We need the base on which an antenna drive stands and is bolted to a bench or a pedestal. Together they weigh 8.3 kg. Datum: x and y from the centre of the drive's foot, z up from the bench.

- The foot rests at z = 14 and takes M6 screws from below at (-25, -38), (25, -38) and (0, 44). Two 4 mm dowels stand at (0, -52) and (11, 44).
- A steady bar, 96 x 20 mm, bolts on top with M6 at (±39, -137).
- A capped connector, 21 mm across, points straight down at (0, -98), and its cap reaches z = 13. Fingers must get round it. Its plug reaches below the bench top, so the front end overhangs the bench.
- A second connector beside it, at (-23, -98) and z = 31, points down and toward -x, 35° from straight down. Its plug, 21 mm across and up to 30 mm high, must fit there, and both cables go down past the plate.
- On a bench the drive's waveguides leave its lower axis only -18° to 25°, and it is limited to that. Its full travel is run on a pedestal, where other plugs swing past on the left: keep x < -42 free from y = -98 to -38.
- The front edge needs two M6 holes 64 mm apart.

The drive can exert 20 N·m. Indoor use; 2 a year.

The plate is milled from 14 mm aluminium 6061-T6 in two set-ups and painted red. The body is 98 mm wide and 257 mm long, with ears to 120 mm.

Standing free, 8.3 kg on a 60 mm half width resists only 8.3 × 9.81 × 0.060 = 4.9 N·m. The drive can exert 20 N·m, so the plate is bolted down by four M6 threads at x = ±49. Across 98 mm that is about 204 N a side.

The downward cap would touch a solid plate, so a notch goes right through. It ends in a 26 mm radius round the cap, which leaves room for fingers. It opens to the left, 40 mm wide, for the second connector and the cables. On the right, 21 mm of plate still joins the front end to the rest.

The left ear is cut back to x = -40 for the passing plugs. The foot's screw heads sink into 6.5 mm counterbores, so the underside lies flat.

The model, in build123d:

```python
"""Fixture plate."""

import math
from build123d import *

STAND_T = 14
DOWEL_FIT = 0.02  # a pressed dowel's hole is reamed under
CLEARANCE = {2: 2.4, 2.5: 2.9, 3: 3.4, 4: 4.5, 6: 6.6}
PITCH = {2: 0.4, 2.5: 0.45, 3: 0.5, 4: 0.7, 6: 1}
COUNTERBORE = {3: (6, 3.2), 4: (7.5, 4.2), 6: (11, 6.5)}
YOKE_END = 86
RECESS_CORNER = 3.2
SEAT_Z = 44
FACE_HOLES = [(-25, -38), (25, -38), (0, SEAT_Z)]  # x, y of the M6 screws into the drive's foot
FACE_DOWELS = [(0, -52), (11, SEAT_Z)]
DOWEL_D = 4
SUPPORT_OUT = -YOKE_END
BOX_L = 24
CONNECTOR_Z = SUPPORT_OUT - BOX_L / 2
STAND_HALF, STAND_FRONT, STAND_BACK = 49, -157, 100
EAR_HALF, EAR_FRONT, EAR_BACK = 60, -84, 41
PLUG_WAY = (-40, -36)  # up to this corner the left ear is cut away for the antenna's plugs to swing past
EAR_HOLES = [(side * STAND_HALF, y) for side, front in ((-1, -26), (1, -68)) for y in (front, 28)]
EDGE_HOLES, EDGE_THREAD, EDGE_SINK = 64, 12, 7
BAR_Y = -137
BAR_BOLTS = 78
FINGER_R, FINGER_X = 26, 2  # the notch for the drive's caps and plugs ends in room for two fingers round the lowest; the front end stands over the bench's edge
HIGH = (Align.CENTER, Align.CENTER, Align.MAX)


def facing(origin, normal, x_dir=None):
    """A face's plane; its z points out of the metal."""
    return Plane(origin=origin, x_dir=x_dir or ((0, 1, 0) if abs(normal[0]) == 1 else (1, 0, 0)), z_dir=normal)


def end_face(z, way):
    """The face across the axis at z that looks up (1) or down (-1)."""
    return facing((0, 0, z), (0, 0, way))


def pattern(frames, spots, z, way=1):
    """Places for the same pattern of holes or screws in each frame; the heads look the given way."""
    return [frame * Pos(*spot) * end_face(z, way).location for frame in frames for spot in spots]


def drill_depth(size, thread):
    return thread + 2 * PITCH[size]


def blind_hole(size, depth, core, deep):
    """Cutter for a hole below z = 0, whose core is drilled on deeper."""
    with BuildPart(mode=Mode.PRIVATE) as cutter:
        with BuildSketch(Plane.XZ):
            Polygon((0, 0), (0, -deep - core / 2 * math.tan(math.radians(20))), (core / 2, -deep), (core / 2, -depth), (size / 2, -depth), (size / 2, 0), align=None)
        revolve(axis=Axis.Z)
    return cutter.part


def tapped(size, thread):
    return blind_hole(size, thread, size - PITCH[size], drill_depth(size, thread))


BAR_HOLES = [(side * BAR_BOLTS / 2, BAR_Y) for side in (-1, 1)]

with BuildPart() as plate:
    with BuildSketch() as outline:
        with Locations((0, (STAND_FRONT + STAND_BACK) / 2)):
            Rectangle(2 * STAND_HALF, STAND_BACK - STAND_FRONT)
        with Locations((0, (EAR_FRONT + EAR_BACK) / 2)):
            Rectangle(2 * EAR_HALF, EAR_BACK - EAR_FRONT)
        with Locations((FINGER_X, CONNECTOR_Z)):
            Circle(FINGER_R, mode=Mode.SUBTRACT)
        with Locations((FINGER_X, EAR_FRONT)):
            Rectangle(2 * EAR_HALF, EAR_FRONT - CONNECTOR_Z + FINGER_R, align=(Align.MAX, Align.MAX), mode=Mode.SUBTRACT)
        with Locations(PLUG_WAY):
            RectangleRounded(EAR_HALF, PLUG_WAY[1] - CONNECTOR_Z, RECESS_CORNER, align=(Align.MAX, Align.MAX), mode=Mode.SUBTRACT)
        fillet([v for v in outline.vertices() if abs(abs(v.X) - STAND_HALF) < 1e-3 and STAND_FRONT < v.Y < STAND_BACK], RECESS_CORNER)
        with Locations(*EAR_HOLES, *BAR_HOLES):
            Circle(6 / 2, mode=Mode.SUBTRACT)
        with Locations(*FACE_DOWELS):
            Circle((DOWEL_D - DOWEL_FIT) / 2, mode=Mode.SUBTRACT)
    extrude(amount=STAND_T)
    with Locations(*pattern([Location()], FACE_HOLES, 0, -1)):
        CounterBoreHole(CLEARANCE[6] / 2, COUNTERBORE[6][0] / 2, COUNTERBORE[6][1])
    with Locations(facing((0, STAND_FRONT, STAND_T / 2), (0, -1, 0))), GridLocations(EDGE_HOLES, 0, 2, 1):
        add(tapped(6, EDGE_THREAD), mode=Mode.SUBTRACT)
        Cone(0, EDGE_SINK / 2, EDGE_SINK / 2, align=HIGH, mode=Mode.SUBTRACT)

result = plate.part
```
